This part carries a painting robot above a beam that swings round it, and brings the cables up through its middle. It stands on a steel plate and ends 212 mm higher under the robot's mounting plate. For the first 105 mm it passes through a bearing and a hub, both of 200 mm bore. M32 fittings leave it above that: two on opposite sides at 135 mm from the foot, and three at 185 mm, one of them above a lower gland and the others at 90° to it. Inside run two cables of 20 and 14 mm, two of 12 mm and three 8 mm hoses. When the robot runs into its stops, it tilts this part with up to 5.5 kN m or twists it with 3.2 kN m. Yearly need: 200.

Strength isn't the difficulty: a tube of 190 mm outside and 140 mm bore has a section modulus of 475,000 mm³, so the tilt gives 12 MPa (under 20 at the outlets). The joints decide the wall. Its 25 mm takes eight M12 threads in each end, on a 165 mm circle at the middle of the wall. The twist puts 3200 / (8 x 0.0825) = 4.8 kN on each screw, which friction holds at about 40 kN of preload.

Two 8 mm pins at each end place the neighbours; the second sits in a slot, so that it only sets the angle.

At 190 mm the column clears the 200 mm bores by 5 mm all round. Each gland seals on a 44 mm spot face, cut 4 mm into the round. The two on one side are 50 mm apart, so their faces don't meet.

S235 thick tube is turned, then drilled on the mill.

The part in CadQuery (millimetres):

```python
"""Column."""

import math
import cadquery as cq

FOOT_Z = 670                       # the robot's mounting face
FIT = 0.04                         # half of it is added to the width of a pin's slot
DRILL_POINT = math.tan(math.radians(31))


def polar(r, angle, centre=(0, 0)):
    return centre[0] + r * math.cos(math.radians(angle)), centre[1] + r * math.sin(math.radians(angle))


def ring(d, count, centre=(0, 0), start=None):
    """A bolt circle; it straddles the axes unless start is given."""
    return [polar(d / 2, (180 / count if start is None else start) + 360 * k / count, centre) for k in range(count)]


def spin(profile):
    """(radius, height) points revolved about z."""
    return cq.Workplane("XZ").polyline(profile).close().revolve(360, (0, 0), (0, 1)).val()


def hole_tool(drill_d, drill_depth, d, depth, cone, into):
    """A drilled hole, widened to d down to depth and countersunk; into is 1 if it runs up, -1 if down."""
    r, wide = drill_d / 2, d / 2
    line = [(0, 0), (cone / 2, 0), (wide, cone / 2 - wide), (wide, depth), (r, depth),
            (r, drill_depth), (0, drill_depth + r * DRILL_POINT)]
    return spin([(x, into * z) for x, z in line])


PIN_DEPTH = 10
PEDESTAL = (640, 780, 446)
SEAT_Z = PEDESTAL[2] - 3
MOUNT_T, COLUMN_D, COLUMN_BORE = 15, 190, 140
COLUMN_H, COLUMN_BOLTS, COLUMN_DOWELS = FOOT_Z - MOUNT_T - SEAT_Z, ring(165, 8), ring(165, 2, start=45)
CONDUIT_Z, OUTLET_Z, OUTLET_FACE = 578, 628, 91

column = (
    cq.Workplane("XY")
    .circle(COLUMN_D / 2)
    .circle(COLUMN_BORE / 2)
    .extrude(COLUMN_H)
    .faces("<Z or >Z")
    .edges()
    .chamfer(1)
)

for level, into in ((COLUMN_H, -1), (0, 1)):
    end = cq.Workplane("XY", origin=(0, 0, level))

    # M12 bolts, 26 deep
    bolt = hole_tool(10.2, 29.5, 12, 26, 12.6, into)
    column = column.cut(end.pushPoints(COLUMN_BOLTS).eachpoint(lambda loc: bolt.moved(loc), True))

    # reamed dowel hole
    dowel = hole_tool(7.8, PIN_DEPTH + 3, 8, PIN_DEPTH + 2.5, 9, into)
    column = column.cut(end.pushPoints(COLUMN_DOWELS[:1]).eachpoint(lambda loc: dowel.moved(loc), True))

    # The second of a pair of pins stands in a short slot that points at the first, so that it only clocks the piece.
    width = 8 + FIT / 2
    column = column.cut(
        end.pushPoints(COLUMN_DOWELS[1:]).slot2D(3 + width, width, 45).extrude(into * (PIN_DEPTH + 1))
    )

# M32 x 1.5 in a spot face
for way, z in (
    ((1, 0, 0), CONDUIT_Z),
    ((-1, 0, 0), CONDUIT_Z),
    ((-1, 0, 0), OUTLET_Z),
    ((0, 1, 0), OUTLET_Z),
    ((0, -1, 0), OUTLET_Z),
):
    face = cq.Plane(
        origin=(way[0] * OUTLET_FACE, way[1] * OUTLET_FACE, z - SEAT_Z), xDir=(0, 0, 1), normal=way
    )
    column = column.cut(cq.Workplane(face).circle(32 / 2).extrude(-28))
    column = column.cut(cq.Workplane(face).circle(44 / 2).extrude(5))

result = column
```
